Cooling air in a biscuit joiner must pass through the motor, not circle round its fan. This part separates the two sides of the fan. Distances run back from the face where gear case and motor barrel meet; sizes in mm.

- Barrel's mouth: 67.2 square inside, with screw posts 9.3 across at ±28, ±28. Four ledges reach in to 30.3 from the axis, 12 back.
- Eight lips of the gear case enter the mouth by 2, each 18.5 to 22.5 beside the middle of a side and from 31.2 out.
- Fan: 54 across, its blades ending 8.5 back. It takes air in at the middle from behind, and throws it outwards and forwards into the gear case.
- Field coils begin 28 back, between 17.5 and 22.1 from the axis.
- Fitted without screws; warm air and dust.
- 40,000 a year.

One thin moulding in PA6 does this, with 1.8 mm walls.

Its flange, 66.8 mm across, fills the barrel's mouth to 0.2 mm a side and is notched for the lips and posts, so little air leaks back. A drum 66 mm across surrounds the fan and leaves 4.2 mm round the blades for air to turn forwards. The drum's rear shoulder lies 12 mm back and rests on the ledges, while the flange rests on the gear case. The two housings trap the part when they are screwed together.

The drum's rear wall runs 1.7 mm behind the blades. From it a funnel narrows from 45 to 39.4 mm inside and ends 26 mm back, 2 mm short of the coils. It takes the air where it leaves the motor. Every wall opens along the axis, so the mould needs no slides.

CAD program (CadQuery, mm):

```python
"""Baffle. Its flange fills the barrel's mouth and lies on the gear case, so that the fan draws only through the motor."""

import cadquery as cq

FLANGE_HALF = 36
FLANGE_SCREW = 28
BAFFLE_D, BAFFLE_H, BAFFLE_L, BAFFLE_WALL = 66, 12, 26, 1.8
BARREL_WALL = 2.4

FLANGE_SCREWS = [(y * FLANGE_SCREW, z * FLANGE_SCREW) for z in (1, -1) for y in (-1, 1)]

r, wall, half = BAFFLE_D / 2, BAFFLE_WALL, FLANGE_HALF - BARREL_WALL - 0.2

# notched for the gear case's lips
flange = (
    cq.Workplane("XY")
    .rect(2 * half, 36.6)
    .extrude(wall)
    .union(cq.Workplane("XY").rect(36.6, 2 * half).extrude(wall))
    .union(cq.Workplane("XY").rect(62, 62).extrude(wall))
    .pushPoints(FLANGE_SCREWS)
    .circle(4.8)
    .cutBlind(wall)
    .moveTo(0, 0)
    .circle(r - wall)
    .cutBlind(wall)
)

funnel = (
    cq.Workplane("XZ")
    .polyline([
        (r, wall),
        (r - 0.15, BAFFLE_H),
        (24, BAFFLE_H),
        (21.5, BAFFLE_L),
        (19.7, BAFFLE_L),
        (22.5, BAFFLE_H - wall),
        (r - 2, BAFFLE_H - wall),
        (r - wall, wall),
    ])
    .close()
    .revolve(360, (0, 0, 0), (0, 1, 0))
)

result = flange.union(funnel)
```
